The torch lifter of a plasma table needs a cover that keeps sparks and dust off its motor, screw and guide rods. We build 30 a year.

Measure depth forward from the back plate, height from the underside of the top block, and width from the middle. The back plate is 80 mm wide. The top block is 77 mm wide, 44 mm deep and 52 mm high, with two M4 threads in each side, 35 mm forward, at heights 8 and 44. The motor stands on it, 42 mm square and 40 mm high. The guide rods run down to 148 mm below the datum.

Below, a slide 74 mm wide, with its front at 39 mm, moves up and down. Its nose, 22 mm wide, sticks out to 49 mm and rises to 6 mm below the datum. A bar 86 mm wide is screwed to the nose and passes in front, with its rear face at 49 mm. A block that hangs from the bar comes back to 48 mm. Nothing may touch them.

The fitter puts the cover on from the front, before the bar.

The cover has to fit between the top block at 44 mm and the moving parts at 48 mm. That calls for thin sheet, so it is DC01, 1.5 mm thick, laser cut, folded twice into a U and painted.

Its front stands at 47 mm outside and 45.5 mm inside. That leaves 2 mm to the bar, 1 mm to the block that hangs from it and 1.5 mm to the top block. The sides are 77 mm apart inside, so they lie on the top block, and 80 mm outside, flush with the back plate. They stop 0.5 mm short of the plate, so that the screws don't force the sheet.

The cover is 186 mm high, from 108 mm below the datum to 78 mm above, and encloses most of the motor. Its top is open, and the lowest 40 mm of the rods stay uncovered.

A slot 26 mm wide, open at the bottom, lets the nose through with 2 mm each side. It ends 4 mm below the datum, 2 mm above the nose's highest place. Some dust can enter there. Four 4.5 mm holes take the M4 screws. Their play of 0.25 mm would let the cover's lower end swing 1.5 mm forward, into the block that hangs from the bar, so the fitter presses that end back against the plate while he tightens the screws.

The model, in CadQuery:

```python
"""Lifter cover. Forward is -x, from the back plate's front face at x = -5; the underside of the top block is at z = 798."""

import cadquery as cq

LIFTER_W = 80
LIFTER_PLATE_T = 5
COVER_FRONT, COVER_T, COVER_Z, COVER_SLOT = -52, 1.5, (690, 876), (26, 794)
CROWN_SIDES = [(-40, z) for z in (806, 842)]

depth = -LIFTER_PLATE_T - 0.5 - COVER_FRONT
height = COVER_Z[1] - COVER_Z[0]

# each bend has an inside radius of COVER_T
inside = (
    cq.Workplane("XY", origin=(COVER_FRONT + COVER_T, 0, COVER_Z[0]))
    .box(depth - COVER_T, LIFTER_W - 2 * COVER_T, height, centered=(False, True, False))
    .edges("|Z and <X")
    .fillet(COVER_T)
)
cover = (
    cq.Workplane("XY", origin=(COVER_FRONT, 0, COVER_Z[0]))
    .box(depth, LIFTER_W, height, centered=(False, True, False))
    .edges("|Z and <X")
    .fillet(2 * COVER_T)
    .cut(inside)
)

# slot in the front, open at the bottom
slot_bottom = COVER_Z[0] - 5
slot = (
    cq.Workplane("YZ", origin=(COVER_FRONT, 0, 0))
    .center(0, (slot_bottom + COVER_SLOT[1]) / 2)
    .rect(COVER_SLOT[0], COVER_SLOT[1] - slot_bottom)
    .extrude(COVER_T)
    .edges("|X")
    .fillet(3)
)
cover = cover.cut(slot)

# screw holes through both sides
holes = cq.Workplane("XZ").pushPoints(CROWN_SIDES).circle(4.5 / 2).extrude(LIFTER_W, both=True)
cover = cover.cut(holes)

result = cover
```
